- Job: carries the motion of a robot's wrist drive to the next housing, and keeps dust out of the gear.
- Datum: the end face of the reducer's output disc.
- The disc is of steel, 72 mm across, with eight M5 threads on a 58 mm circle.
- The next housing has a neck with a 92 H7 bore and an 8 mm wall. Its floor lies 12 mm in front of the datum and its rim 8.5 mm behind. Eight countersunk M6 x 16 screws and two 6 x 16 mm dowels come in radially, about 6 mm from the floor.
- A lip seal, 80 x 86 x 5 mm, runs on the reducer's fixed nose and starts 6.5 mm behind the datum.
- The reducer's fixed flange lies round the nose, 14 mm behind the datum. Eight M4 screw heads stand on it, 7 mm across and 4 mm high, on a 99 mm circle.
- A 20 mm steel tube for the lines is glued in on the axis. It ends 10 mm in front of the datum, and its bore is 18 mm.
- Torque: 204 N m at most.
- 150 a year.

Everything has to fit into the 12 mm between the reducer's disc and the neck's floor. A recess 2 mm deep centres the piece on the disc. The eight M5 heads are sunk 5.5 mm, which leaves 6.5 mm under them. The disc's steel threads let them be tightened to 7 kN each, and they then hold 8 x 7 x 0.15 x 29 = 244 N m by friction, above the drive's 204.

The radial M6 threads sit midway between those screws, so the holes pass each other. The two dowel holes stop 2.7 mm short of the heads' recesses.

Behind the disc's face, a collar with a 2 mm wall holds the seal against a shoulder. It stands out 4 mm behind the neck's rim, and is 90 mm outside so that it turns 1 mm inside the heads of the reducer's fixed screws. Its end clears the reducer's flange by 1.5 mm. The steel tube stands 10 mm deep on a 2 mm lip with an 18 mm bore.

I use 7075-T6 because the short threads and the thin collar need a strong alloy. The round faces are turned from bar, then the holes are drilled, except the dowels', which are reamed together with the next housing's.

The part in CadQuery (millimetres):

```python
"""Small output flange. The datum, the end face of the reducer's output disc, lies at z = -23, and the neck's floor at z = -35."""

import cadquery as cq

FIT = 0.04
SNUG = 0.02
GLUE = 0.06
EDGE = 0.5
DOWEL_GRIP = 0.02  # a radial dowel's hole is reamed this much under size
NOSE_BACK, NOSE_LEAD, SEAL_COLLAR = 3, (2.5, 15), 2  # a seal's track begins so far behind the output's face, with a lead-in of this length and angle; the wall round the seal
WIRE_TUBE = 20
WIRE_BORE = 18

# z = 0 is the reducer's seat, the output lies at -z
flange = (108, 9)  # reducer flange: diameter, thickness
ring = (99, 8, 4, 16)  # its screws: circle, count, thread, length
nose = (80, 86, 5)  # seal track, seal's outside, seal's width
output = (72, 23)  # output disc: diameter, distance from the seat
output_ring = (58, 8, 5, 16)  # circle, count, thread, length
spigot = (92, 12, 108)  # output flange: diameter, thickness; the neck round it
radial = (8, 6, 16, 16)  # count, thread, length; the length of two dowels of that diameter
tube_seat = 10  # how deep the wire tube stands in the output flange

PITCH = {6: 1}
CLEAR = {5: 5.5}
SPOT = {5: 10}
SUNK = 0.5  # a radial screw's head lies this far under the skin

# An output flange: spigot, the seal's collar and shoulder, pilot on the reducer's output, and the wire tube's seat
r, shoulder, seal = (spigot[0] - SNUG) / 2, nose[0] / 2 + 1, nose[1] / 2
pilot, tube = (output[0] + FIT) / 2, (WIRE_TUBE - FIT + GLUE) / 2
face, disc, rim = -output[1] - spigot[1], -output[1], -(flange[1] + ring[2] + 1.5)
z_seal = NOSE_BACK + NOSE_LEAD[0] + 1 - output[1]
top, foot = z_seal + nose[2] + 1, disc - tube_seat
collar = seal + SEAL_COLLAR

profile = [
    (WIRE_BORE / 2, face + EDGE),
    (WIRE_BORE / 2 + EDGE, face),
    (r - 1, face),
    (r, face + 1),
    (r, rim - EDGE),
    (r - EDGE, rim),
    (collar, rim),
    (collar, top - EDGE),
    (collar - EDGE, top),
    (seal + EDGE, top),
    (seal, top - 1),
    (seal, z_seal),
    (shoulder, z_seal),
    (shoulder, disc + 2),
    (pilot + EDGE, disc + 2),
    (pilot, disc + 2 - EDGE),
    (pilot, disc),
    (tube + EDGE, disc),
    (tube, disc - EDGE),
    (tube, foot),
    (WIRE_BORE / 2, foot),
]
part = cq.Workplane("XZ").polyline(profile).close().revolve(360, (0, 0, 0), (0, 1, 0))

# Clearance holes, counterbored for a socket head
pcd, count, m, _ = output_ring
part = (
    part.faces("<Z")
    .workplane(origin=(0, 0, face))
    .polarArray(pcd / 2, 180 / count, 360, count)
    .cboreHole(CLEAR[m], SPOT[m], m + 0.5)
)


def radial_hole(d, depth):
    """A hole along x into the spigot, from its mouth inward."""
    return (
        cq.Workplane("YZ", origin=(spigot[0] / 2 - depth, 0, face + spigot[1] / 2))
        .circle(d / 2)
        .extrude(depth + 1)
    )


# Radial holes in the spigot: tapped blind, and reamed for the dowels
count, m, length, pin = radial
outside = (spigot[2] - spigot[0]) / 2 - SUNK
thread_depth = length - outside + 2 * PITCH[m]

# a blind one is drilled three pitches deeper than its thread
tapped = radial_hole(m, thread_depth).union(radial_hole(m - PITCH[m], thread_depth + 3 * PITCH[m]))
for k in range(count):
    part = part.cut(tapped.rotate((0, 0, 0), (0, 0, 1), k * 360 / count))

dowel = radial_hole(m - DOWEL_GRIP, pin - outside + 0.8)
for side in (0, 180):
    part = part.cut(dowel.rotate((0, 0, 0), (0, 0, 1), 180 / count + side))

result = part
```
